Water vessels of a dispenser have floor valves that open when the vessel is set down on its station. This is the moving pin of such a valve; three go into each station, 180,000 a year. Datum: underside of the vessel's floor, z upward, mm.
- Floor: 2.5 thick. A guide bore of 4.3 runs from z −4 to 2.5.
- Washer: silicone, 17 across, 3.5 thick at its hub, bore 2.2. It seals on the floor's upper face and must be held without leaking along the stem.
- Spring: 7.4 outside, 6.5 inside, pushes down from z 0 with 0.9 N shut and 1.5 N open.
- Station pin: 3 across, its top at z −10.3 when the vessel is down. The washer must then be 3 off its seat.
- Spigot round the valve: bore 13.6, ends at z −13.5. The shut stem may not stand out of it.
- Always wet with drinking water; assembled by hand, without fasteners.

Acetal slides well in a wet plastic guide and takes up little water, so the stem is moulded in it. It is parted along its axis, which frees both foot and neck without slides.

- The foot's underside is 15.8 mm below the washer's seat. On the station pin this puts the washer at z 5.5, which is 3 mm open. Shut, the foot is at z −13.3, just inside the spigot.
- The foot is 7.6 mm across and carries the spring. It leaves 3 mm all round for water.
- The shaft is 4 mm, with 0.3 mm of play in the guide.
- A neck of 2.6 mm takes the washer, which is stretched over the tapered head. The neck is 3 mm long against the hub's 3.5 mm, so the hub is squeezed and seals the stem.

The washer also keeps stem and spring captive, so no clip is needed.

The model, in FreeCAD:

```python
"""Valve stem. Here z = 0 is the foot's underside, z upward; with the vessel down it lies 10.3 below the underside of the vessel's floor."""

import FreeCAD as App
import Part
from FreeCAD import Vector

WALL = 2.8
THIN = 2.5
SKIRT, PLINTH = 14.5, 13.5
LIFT = 3
STEM_D = 4
NECK_D = 2.6
STEM_FOOT = 7.6
FOOT_T = 1.5
SEAL_T = 3.5
DOCK_DEPTH = 15
DOCK_PIN = 8.5
DOCK_Z = PLINTH - WALL - SKIRT
STEM_Z = DOCK_Z - DOCK_DEPTH + DOCK_PIN
SEAL_Z = THIN + LIFT

neck, r = SEAL_Z - STEM_Z, STEM_D / 2
head = neck + 0.85 * SEAL_T  # squeezes the seal
profile = [(0, 0), (STEM_FOOT / 2, 0), (STEM_FOOT / 2, FOOT_T), (r, FOOT_T), (r, neck), (NECK_D / 2, neck), (NECK_D / 2, head),
           (r, head), (r, head + 1), (0.9, head + 3), (0, head + 3), (0, 0)]
face = Part.Face(Part.makePolygon([Vector(x, 0, z) for x, z in profile]))
stem = face.revolve(Vector(0, 0, 0), Vector(0, 0, 1), 360)

result = stem
Part.show(result)
```
